Design the sliding half of a hand clamp that holds a lifting beam on a truck fork. A stud stands on the fork, its nut climbs, and this piece is drawn up against the fork's underside with 3 kN.

Datum, clamp open: fork opening centre, on the face beside the beam's side plate; y inward, z up.
- Fork: 100–152 mm wide, 38–51 thick, top at z = +30.15.
- Guides: notches 217 × 7.95 mm in two webs, outer faces at z = ±36.5. Stay in both through 42.5 mm of lift.
- Square nut, 3/4-10, 28.6 × 16.7 mm, axis at y = 20.65, resting on the upper web when open.
- Stop pin, 6.35 mm, in a side plate slot at x = 98.5, z = ±25.5. It must meet the slot's top at full lift.
- Side plate's lower edge: z = −85.

It must sink under its own weight. Outdoors. 800 a year.

An L of 6.35 mm plate does it: an upright part with a window round the fork, and a 38 mm flange over the nut. It is laser cut, bent and drilled, then powder coated with the thread masked. The steel is S355 in its cold-forming grade, for the 8 mm inside bend.

- **Width:** 214 mm leaves 1.5 mm at each end of the notches.
- **Height:** 140 mm. At full lift the lower edge is still 1.4 mm below the lower web, and when open it stays 4.5 mm above the side plate's edge.
- **Window:** 168 × 60.3 mm. The sill rises 22.3 mm to grip a 38 mm fork.
- **Nut seat:** the bend is cut away over 29.5 mm, because its inner radius would hold the nut off the corner. The 20.6 mm hole clears the stud.
- **Stop pin hole:** at z = −20.2, so the pin meets the slot's top after 42.5 mm. A matching hole is on the other side.
- **Lower corners:** rounded, to lead into the notches.

The part in OpenSCAD (millimetres):

```openscad
// Tension plate. Origin: the middle of the window, on the outer face. The flange points to +y.

$fn = 96;
eps = 0.01;

FORK_X = 156;
WINDOW_W = 168;
WINDOW_H = 60.3;
STOP_X = 57.5;
STOP_SLOT_H = 51;
SHEET_T = 6.35;
BEND_R = 8;  // a quarter over the least that the plate bears
WEB_Z = (WINDOW_H + SHEET_T) / 2;
WEB_TOP = WEB_Z + SHEET_T / 2;
NUT_W = 28.6;  // ASME B18.2.2 square nut
NUT_H = 16.7;
CLAMP_W = 214;
CLAMP_WINDOW_R = 6.35;
CLAMP_CORNER_R = 6.35;
CLAMP_H = 140;  // stays in the lower web's notch at full lift
CLAMP_TOP = WEB_TOP + NUT_H + SHEET_T;  // opened, the nut lies on the upper web and the windows line up
FLANGE_W = 38;
NUT_Y = SHEET_T + NUT_W / 2;
NUT_OPENING_W = 29.5;
STUD_HOLE_D = 20.6;  // clears the thread; a bolt through it centres the nut for welding
LIFT = 42.5;
STOP_PIN_D = 6.35;
STOP_PIN_Z = (STOP_SLOT_H - STOP_PIN_D) / 2 - LIFT;  // the pin meets the top of its slot, and keeps the plate captive

function arc(centre, r, from, to, steps = 24) = [
    for (i = [0 : steps])
        let (a = from + (to - from) * i / steps)
        centre + r * [cos(a), sin(a)]
];

// what lies outside the rounding of a corner at the origin, with the part towards -x and -y
module corner_waste(r) {
    translate([-r, -r])
        difference() {
            square(r + eps);
            circle(r);
        }
}

// an outline in x and z, cut through the upright sheet
module through_sheet() {
    translate([0, SHEET_T + eps, 0])
        rotate([90, 0, 0])
            linear_extrude(SHEET_T + 2 * eps)
                children();
}

module bent_sheet() {
    bend_centre = [SHEET_T + BEND_R, CLAMP_TOP - SHEET_T - BEND_R];
    rotate([90, 0, 90])
        linear_extrude(CLAMP_W, center = true)
            polygon(concat(
                [[0, CLAMP_TOP - CLAMP_H], [SHEET_T, CLAMP_TOP - CLAMP_H]],
                arc(bend_centre, BEND_R, 180, 90),
                [[FLANGE_W, CLAMP_TOP - SHEET_T], [FLANGE_W, CLAMP_TOP]],
                arc(bend_centre, BEND_R + SHEET_T, 90, 180)
            ));
}

module plate() {
    difference() {
        bent_sheet();
        for (side = [0, 1])
            mirror([side, 0, 0]) {
                translate([CLAMP_W / 2, FLANGE_W, CLAMP_TOP - SHEET_T - eps])
                    linear_extrude(SHEET_T + 2 * eps)
                        corner_waste(CLAMP_CORNER_R);
                // leads it into the notches
                through_sheet()
                    translate([CLAMP_W / 2, CLAMP_TOP - CLAMP_H])
                        mirror([0, 1])
                            corner_waste(CLAMP_CORNER_R);
            }
    }
}

module window() {
    through_sheet()
        offset(r = CLAMP_WINDOW_R)
            offset(delta = -CLAMP_WINDOW_R)
                square([WINDOW_W, WINDOW_H], center = true);
}

module stop_pin_holes() {
    through_sheet()
        for (x = [FORK_X - STOP_X, STOP_X - FORK_X])
            translate([x, STOP_PIN_Z])
                circle(d = STOP_PIN_D);
}

// the bend is cut away, so that the nut sits square in the corner
module nut_opening() {
    translate([-NUT_OPENING_W / 2, -eps, CLAMP_TOP - SHEET_T - BEND_R])
        cube([NUT_OPENING_W, SHEET_T + BEND_R + eps, SHEET_T + BEND_R + eps]);
}

module stud_hole() {
    translate([0, NUT_Y, CLAMP_TOP - SHEET_T - BEND_R])
        cylinder(d = STUD_HOLE_D, h = SHEET_T + BEND_R + eps);
}

difference() {
    plate();
    window();
    stop_pin_holes();
    nut_opening();
    stud_hole();
}
```
